A drone's landing leg is swung by a lead screw. This part travels on the screw and turns the leg's fork. Datum: where the screw's axis meets the part's own cross axis, y along the latter.

- Screw: M6 × 1, hardened steel, at right angles to y.
- Fork: two prongs, from 7.5 to 14.8 mm either side of the middle, with open slots 10.1 mm wide.
- Guides: two fixed aluminium plates, from 16 to 19 mm either side, with slots 10.3 mm wide along the screw. They keep the part from turning with the screw, and their ends stop the leg.

It moves 20 mm in 5 s, each way once a flight. A hard landing puts 121 N m on the leg, whose fork then stands at 45 degrees with 28.3 mm of lever: 4.3 kN from the prongs, 3.0 kN of it along the screw. Grease is thin and service rare. Make 400 a year.

Three things slide on this piece: a steel thread, two prongs and two guide plates. Phosphor bronze runs well against all of them with little grease. The shape is a barrel with a round pin at each end, turned in one go and then cross-drilled and tapped.

The barrel is 16 mm in diameter, which gives the M6 thread 16 mm of length. At 3.0 kN the thread shears at about 3,000 / (π × 6 × 16 / 2) = 20 MPa. The barrel is 14.6 mm wide and so centres itself between the prongs with 0.2 mm a side.

The pins are 10 mm thick and serve prong and guide alike. Each prong presses with 2.1 kN on 7.3 mm of pin, or 29 MPa. Bending where pin meets barrel comes to about 113 MPa. The pins end at ±18.8, just inside the plates' outer faces, so nothing sticks out.

The model, in OpenSCAD:

```openscad
// Crossbar. The lead screw's nut, with a trunnion at each end for prong and guide plate (cheek).
//
// The cross axis, y in the brief, is z here; the screw runs along x.

$fn = 96;

CHEEK_T = 3;
CHEEK_Y = 16;
FORK_GAP = 15;
NUT_D = 16;
TRUNNION_D = 10;
LEAD_D = 6;

// An outline that is symmetric about its first axis, from the half above it.
function both_sides(half) = concat(
    half,
    [for (i = [len(half) - 1 : -1 : 0]) if (half[i].y != 0) [half[i].x, -half[i].y]]
);

module nut_profile() {
    r = NUT_D / 2;
    pin = TRUNNION_D / 2;
    body = FORK_GAP / 2 - 0.2;
    end = CHEEK_Y + CHEEK_T - 0.2;
    half = [[0, end], [pin - 0.4, end], [pin, end - 0.4], [pin, body], [r, body]];
    polygon(both_sides(half));
}

module nut() {
    difference() {
        rotate_extrude() nut_profile();
        rotate([0, 90, 0]) cylinder(d = LEAD_D, h = 2 * NUT_D, center = true);
    }
}

nut();
```
